The controller of an aquarium pump has an ABS case that is open at the back. This part closes it. Positions are from the case's middle, heights from its back face.

- Opening: 63.4 x 87.4 mm, corners 7 mm.
- The wall at x = −33.7, 2 mm thick, has a gap from y = −29 to 23.5, 12 mm high and 0.5 mm wider each side at the bottom.
- A power socket with a 9 mm neck and a rubber cable grommet with a 9.5 mm neck, to be squeezed to 9 mm, sit in that wall at y = 16.5 and −22, centred at height 12. Case and back must trap them.
- Circuit board: underside at 13.9, 1.6 mm thick. Screws 2.9 x 9.5, heads 5.5 mm, go through it at (±25.5, ±37) into the case's bosses.
- Keys press on the board at x = −11.5, y = −3.2, −17.6 and −32, with up to about 5 N.
- Near water; 30,000 a year.

One moulding can close the case, clamp the board and trap both fittings, so the controller needs only four screws. I make it in ABS, like the case.

The plate is 63.1 x 87.1 x 2 mm, with 0.15 mm of play all round. On one side an upstand fills the gap in the wall. Its top edge has two half-round notches; the case has the other halves, so socket and grommet are laid in, not threaded through.

Four hollow wells rise to 13.9 mm and press the board against the bosses. The screw heads sink into them and seat under 1.6 mm of plastic. A 9.5 mm screw then still has 6.3 mm in the boss; seated at the outside it would need to be over 20 mm long. A slim post at y = −10.4 supports the board between the upper two keys.

The part in FreeCAD (millimetres):

```python
"""Case back. Its four wells clamp the board against the case's bosses."""

import math

import FreeCAD as App
import Part
from FreeCAD import Vector

FINE_DRAFT = 0.55
CASE_W = 67.4
CASE_L = 91.4
CASE_R = 9
CASE_WALL = 2
PORT_Z = 12
PORT_D = 9
SOCKET_Y = 16.5
LEAD_Y = -22
PANEL = (-29, 23.5)
BOARD_Z = 13.9
CASE_SCREWS, BOARD_POST = (25.5, 37), (-11.5, -10.4)


def corners(x, y):
    return [(i * x, j * y) for i in (1, -1) for j in (1, -1)]


def case_plate(inset, height):
    width, length = CASE_W - 2 * inset, CASE_L - 2 * inset
    box = Part.makeBox(width, length, height, Vector(-width / 2, -length / 2, 0))
    uprights = [e for e in box.Edges if e.BoundBox.ZLength > height / 2]
    return box.makeFillet(CASE_R - inset, uprights)


def case_side():
    """The case's drafted -X wall, with a foot that runs into the plate."""
    draft = math.tan(math.radians(FINE_DRAFT))
    outer = -CASE_W / 2
    inner = outer + CASE_WALL
    points = [
        (outer, 0),
        (inner + 1, 0),
        (inner + 1, CASE_WALL),
        (inner, CASE_WALL),
        (inner - (PORT_Z - CASE_WALL) * draft, PORT_Z),
        (outer + PORT_Z * draft, PORT_Z),
    ]
    section = Part.makePolygon([Vector(x, -CASE_L / 2, z) for x, z in points + points[:1]])
    return Part.Face(section).extrude(Vector(0, CASE_L, 0))


def side_notch(play=0):
    """The gap in the case's side that the back's upstand fills."""
    points = [
        (PANEL[0] - 0.5 + play, 0),
        (PANEL[1] + 0.5 - play, 0),
        (PANEL[1] - play, PORT_Z - play),
        (PANEL[0] + play, PORT_Z - play),
    ]
    outline = Part.makePolygon([Vector(-CASE_W / 2 - 1, y, z) for y, z in points + points[:1]])
    return Part.Face(outline).extrude(Vector(CASE_WALL + 2, 0, 0))


def ports():
    return [
        Part.makeCylinder(
            PORT_D / 2, CASE_WALL + 2, Vector(-CASE_W / 2 - 1, y, PORT_Z), Vector(1, 0, 0)
        )
        for y in (SOCKET_Y, LEAD_Y)
    ]


def cones(points, bottom_r, top_r, height):
    return [Part.makeCone(bottom_r, top_r, height, Vector(x, y, 0)) for x, y in points]


screws = corners(*CASE_SCREWS)
plate = case_plate(CASE_WALL + 0.15, CASE_WALL)
upstand = case_side().common(side_notch(0.15)).cut(ports())

back = plate.multiFuse([upstand] + cones(screws, 4.7, 4.5, BOARD_Z))
back = back.cut(cones(screws, 3.3, 3.1, BOARD_Z - 1.6))
back = back.cut([Part.makeCylinder(1.6, BOARD_Z, Vector(x, y, 0)) for x, y in screws])
back = back.multiFuse(cones([BOARD_POST], 1.5, 1.3, BOARD_Z))

result = back.removeSplitter()
Part.show(result)
```
